When an excavator travels on a low-loader, its boom is lashed down by a point on each side. Design that point.

- It stands on the boom's flat side wall, which is 12.7 mm steel.
- It takes a shackle with a 22 mm pin and a 31 mm jaw.
- Lashing load: 20 kN, in the plane of the part.
- On the left the cab's side glass passes only 67 mm from the boom's wall as the boom moves, so at least 15 mm must stay free there. The shackle is taken off for work.
- Needed: 80 a year.

The glass sets the height: 67 less 15 allows 52, and I use 48. Within that the eye needs a hole, metal above it, and some room below it for the shackle's pin and weld.

A 26 mm hole lets the 22 mm pin in easily. With its middle 24 above the wall, 11 mm stays on each side of it, toward the foot and at the crown. Beside the hole there is about 13 mm. In 12.7 mm S355 plate that makes 2 × 13 × 12.7 = 330 mm², and 20 kN gives 61 MPa. The plate is well inside the 31 mm jaw.

The foot widens to 72 mm, for a longer weld. The outline is a plain rounded wedge that the laser cuts whole, hole included, with no machining.

The model, in CadQuery:

```python
"""Boom eye."""

import math
import cadquery as cq

T13 = 12.7


def polar(radius, angle, about=(0, 0)):
    return about[0] + radius * math.cos(math.radians(angle)), about[1] + radius * math.sin(math.radians(angle))


def heading(a, b):
    return math.degrees(math.atan2(b[1] - a[1], b[0] - a[0]))


# The flanks run from the ends of the foot, tangent to the round head
foot, head, radius = (36, 0), (0, 22), 26
way = heading(foot, head) - math.degrees(math.asin(radius / math.dist(foot, head)))
x, z = polar(radius, way - 90, head)

eye = (
    cq.Workplane("XZ")
    .moveTo(-36, 0)
    .lineTo(36, 0)
    .lineTo(x, z)
    .threePointArc((0, 48), (-x, z))
    .close()
    .moveTo(0, 24)
    .circle(26 / 2)
    .extrude(T13 / 2, both=True)
)

result = eye
```
